Inside the right arm of a timber grapple, a plate has to carry the lower end of the pin through which a link pulls the arm shut. With the origin on the arm's pivot, it joins a boss with a 58 mm spigot at the origin and a 54 mm tubular post at (196, −99), and it holds the 30 mm link pin at a radius of 126 mm and −45°; an upright web meets its underside along the line from pivot to post. The link pulls with up to 115 kN, half of it on this plate, in a direction that swings round the pin as the arm turns through 126°, and 120 are needed a year.

Half the link's pull, 57.5 kN, enters at the pin hole and leaves through the boss, the post and the web. I laser-cut the plate from 15 mm stock. The pin then bears on 30 × 15 mm, which is 128 MPa. That load comes as blows from changing directions, so I choose 450 HB plate to keep the unbushed hole from hammering oval.

The outline is a taut curve round the boss and the post, with a large 112 mm arc bulging out under the pin. This leaves 24 mm of plate between hole and edge. Tearing out would shear two such strips, 2 × 24 × 15 mm, at 80 MPa.

The boss and post holes have 0.4 mm of play, so both parts locate the plate for welding. The pin hole is bored after welding, in line with the plate that holds the pin's upper end, because the heat would pull two finished holes apart.

The part in CadQuery (millimetres):

```python
"""Tine middle plate. The arm's pivot lies at (272, 0) here, not at the origin."""

import math
import cadquery as cq


def polar(centre, radius, angle):
    return centre[0] + radius * math.cos(math.radians(angle)), centre[1] + radius * math.sin(math.radians(angle))


def heading(a, b):
    return math.degrees(math.atan2(b[1] - a[1], b[0] - a[0]))


SEAM = 0.4  # play of a boss, post or tab in the plate hole that locates it for welding
POST_D = 54
ARM_PIVOT = (272, 0)
TINE_T = 15
TINE_POST = (468, -99)
TINE_BOSS = (64, 32, 58)
LINK_PIN = polar(ARM_PIVOT, 126, -45)
LINK_PIN_D = 30


def band(*discs):
    """The outline of a taut band laid anticlockwise round discs (x, y, r)."""
    runs = []
    for a, b in zip(discs, discs[1:] + discs[:1]):
        out = heading(a, b) - 90 + math.degrees(math.asin((a[2] - b[2]) / math.dist(a[:2], b[:2])))
        runs.append((polar(a, a[2], out), polar(b, b[2], out), out))
    outline = cq.Workplane("XY").moveTo(*runs[0][0])
    for (_, end, out), (after, _, out_after), disc in zip(runs, runs[1:] + runs[:1], discs[1:] + discs[:1]):
        turn = (out_after - out) % 360
        outline = outline.lineTo(*end).threePointArc(polar(disc, disc[2], out + turn / 2), after)
    return outline.close()


result = (
    band((*ARM_PIVOT, 44), (390, -22, 112), (*TINE_POST, 34))
    .extrude(TINE_T)
    .faces(">Z")
    .workplane(origin=(0, 0, TINE_T))
    .pushPoints([ARM_PIVOT])
    .hole(TINE_BOSS[2] + SEAM)
    .pushPoints([LINK_PIN])
    .hole(LINK_PIN_D)
    .pushPoints([TINE_POST])
    .hole(POST_D + SEAM)
)
```
